Carries a drone's motor, its speed controller and a spray rod at the end of an arm; 800 a year. Datum: where the rotor's vertical axis crosses the arm tube's axis; x outward, z up.

- Arm tube: 40 mm outside, ending at x = 22, with a 4.2 mm hole in its +y side at x = -4 that must set the mount's angle.
- Motor above: four M4 screws on a 53 mm square, on a 2 mm lid whose underside is at z = 30.
- Controller under the lid: 119 × 43 mm and 5.3 mm high, centred at x = -16. It needs cooling, and its leads come out of the tube's end.
- Capacitor cover: two M3 screws at x = -67, y = ±26.5.
- Spray rod's bracket below: two M4 screws at x = 26 and 40, against a face at z = -34.
- Thrust up to 270 N, torque 11.5 N·m.
- Rain and crop chemicals.

Seen along the arm, the mount is the same over most of its length: a ring round the tube, a flat slab above and a keel below. So 6063 is extruded to that profile and cut into 128 mm lengths, and milling does the rest. Aluminium also draws heat from the controller.

The slab is 62 mm wide and 18 mm thick. Its pocket, 120 × 44 mm and 7.5 mm deep, holds the controller and leaves 2.4 mm of metal over the tube's 40.2 mm bore. An opening at x = 33, beyond the tube's end, lets the leads up.

The keel is slit, and two M4 screws draw it together on the tube. A cross cut at x = 13 and slots in the ring's sides let these jaws move. Outboard of the cut the keel stays whole, for the rod bracket's two threads. A rib on the ring's side gives thread to the screw that enters the tube and sets the angle.

The model, in build123d:

```python
"""Motor mount."""

import math
from build123d import *

TUBE_D = 40
SLIP = 0.2  # play of a drawn, anodised tube in its socket
PITCH = {3: 0.5, 4: 0.7, 5: 0.8, 6: 1.0, 8: 1.25}
CLEAR = {3: 3.4, 4: 4.5, 5: 5.5, 6: 6.6}
KEEL_Z = -34
CLAMP_Z = -28
MOUNT_FROM, MOUNT_TO, MOUNT_W, MOUNT_UNDER, MOUNT_TOP = -80, 48, 62, 12, 30
RING_D = 45
RING_FROM = -44
MOUNT_KEEL_W, MOUNT_SLOT, MOUNT_WINDOWS = 18, 6.4, (-20, 13)
MOUNT_CLAMP_SCREWS, MOUNT_PIN_X, HANG_SCREWS = (-33, -4), -4, (26, 40)
MOUNT_RIB_Y, MOUNT_RIB_W = 26.5, 10  # it gives the pin screw its thread, and keeps its tip out of the tube's bore
ESC_POCKET, ESC_FLOOR, LEAD_WAY, LEAD_WAY_X = (120, 44), 22.5, (16, 26), 33
MOTOR_SCREW = 26.5
HOOD_X = -67
MIN_UP = (Align.CENTER, Align.CENTER, Align.MIN)
X, Y, Z = Vector(1, 0, 0), Vector(0, 1, 0), Vector(0, 0, 1)


def outline(points):
    """A flat face through corners (u, v) or (u, v, radius)."""
    if sum(a[0] * b[1] - b[0] * a[1] for a, b in zip(points, [*points[1:], points[0]])) < 0:
        points = points[::-1]
    face = Face(Wire.make_polygon([(p[0], p[1], 0) for p in points]))
    for u, v, radius in [p for p in points if len(p) > 2 and p[2]]:
        face = face.fillet_2d(radius, [min(face.vertices(), key=lambda corner: math.hypot(corner.X - u, corner.Y - v))])
    return face


def bore(at, way, d, depth):
    with Locations(Plane(at, z_dir=way)):
        Cylinder(d / 2, depth, align=MIN_UP, mode=Mode.SUBTRACT)


def tapped(at, way, size, depth):
    """A blind thread, with the tap drill's hole two pitches deeper."""
    bore(at, way, size, depth)
    bore(at, way, size - PITCH[size], depth + 2 * PITCH[size])


def pinch(at, way, size, head, ear):
    """The hole of a screw across a slit at `at`: a seat for its head, clearance in one ear, thread in the other."""
    at = Vector(at)
    bore(at - way * ear, -way, head, 12)
    bore(at, -way, CLEAR[size], ear)
    bore(at, way, size, ear + 12)


def ring_with_keel(d, width, reach, radius):
    """A disc with a keel along -v, blended into it."""
    with BuildSketch() as section:
        Circle(d / 2)
        Rectangle(width, reach, align=(Align.CENTER, Align.MAX))
        fillet([v for v in section.vertices() if abs(abs(v.X) - width / 2) < 0.01 and v.Y > 0.01 - reach], radius)
    return section.sketch


MOTOR_SCREWS = [Vector(x, y) for x in (-MOTOR_SCREW, MOTOR_SCREW) for y in (-MOTOR_SCREW, MOTOR_SCREW)]
HOOD_SCREWS = [Vector(HOOD_X, y) for y in (-MOTOR_SCREW, MOTOR_SCREW)]
MOUNT_X = (MOUNT_FROM + MOUNT_TO) / 2


def mount_section(bore_d=TUBE_D + SLIP):
    """The motor mount's profile."""
    ring = ring_with_keel(RING_D, MOUNT_KEEL_W, -KEEL_Z, 3)
    with BuildSketch() as section:
        add(ring)
        add(outline([(-MOUNT_W / 2, MOUNT_UNDER, 1), (MOUNT_W / 2, MOUNT_UNDER, 1), (MOUNT_W / 2, MOUNT_TOP, 1), (-MOUNT_W / 2, MOUNT_TOP, 1)]))
        add(outline([(0, -MOUNT_RIB_W / 2), (MOUNT_RIB_Y, -MOUNT_RIB_W / 2, 1), (MOUNT_RIB_Y, MOUNT_RIB_W / 2, 1), (0, MOUNT_RIB_W / 2)]))
        fillet([v for v in section.vertices() if round(v.Y, 2) in (MOUNT_UNDER, MOUNT_RIB_W / 2, -MOUNT_RIB_W / 2) and abs(v.X) < RING_D / 2], 1)
        Circle(bore_d / 2, mode=Mode.SUBTRACT)
    return section.sketch


section = mount_section()
with BuildPart() as mount:
    extrude(Plane.YZ.offset(MOUNT_FROM) * section, amount=MOUNT_TO - MOUNT_FROM, dir=X)
    with Locations((RING_FROM, 0, MOUNT_UNDER)):
        Box(50, MOUNT_W, 60, align=(Align.MAX, Align.CENTER, Align.MAX), mode=Mode.SUBTRACT)
    with BuildSketch(Plane.XY.offset(ESC_FLOOR)):  # the speed controller's pocket
        with Locations((MOUNT_X, 0)):
            RectangleRounded(*ESC_POCKET, 5.5)
    extrude(amount=MOUNT_TOP, mode=Mode.SUBTRACT)
    with BuildSketch(Plane.XY.offset(ESC_FLOOR)):  # the leads' way from the tube
        with Locations((LEAD_WAY_X, 0)):
            RectangleRounded(*LEAD_WAY, 5.5)
    extrude(amount=-10, mode=Mode.SUBTRACT)
    for x, end in zip(MOUNT_WINDOWS, (Align.MAX, Align.MIN)):  # the rib makes way for the motor's screws
        with Locations((x, RING_D / 2, 0)):
            Box(MOUNT_TO, 5, MOUNT_RIB_W + 4, align=(end, Align.MIN, Align.CENTER), mode=Mode.SUBTRACT)
    for side in (1, -1):  # windows that let the clamp give
        with BuildSketch(Plane.XZ.offset(side * 12)):
            with Locations(*[(x, -4) for x in MOUNT_WINDOWS]):
                SlotOverall(22, MOUNT_SLOT, rotation=90)
        extrude(amount=side * 20, mode=Mode.SUBTRACT)
    with BuildSketch(Plane.XY.offset(KEEL_Z)):  # the clamp's slit, and the cut that frees it
        with Locations((MOUNT_WINDOWS[1], 0)):
            Rectangle(MOUNT_WINDOWS[1] - MOUNT_FROM, MOUNT_SLOT, align=(Align.MAX, Align.CENTER))
            Rectangle(MOUNT_SLOT, MOUNT_W)
    extrude(amount=-KEEL_Z - 11, mode=Mode.SUBTRACT)
    for x in MOUNT_CLAMP_SCREWS:
        pinch((x, 0, CLAMP_Z), Y, 4, 8, MOUNT_KEEL_W / 2 - 1)
    bore((MOUNT_PIN_X, MOUNT_RIB_Y, 0), -Y, 4, 8)
    for x in HANG_SCREWS:
        bore((x, 0, KEEL_Z), Z, 4, 18)
    for at in MOTOR_SCREWS:
        bore(at + Z * MOUNT_UNDER, Z, CLEAR[4], MOUNT_TOP)
    for at in HOOD_SCREWS:
        tapped(at + Z * MOUNT_TOP, -Z, 3, 7.5)

result = mount.part
```
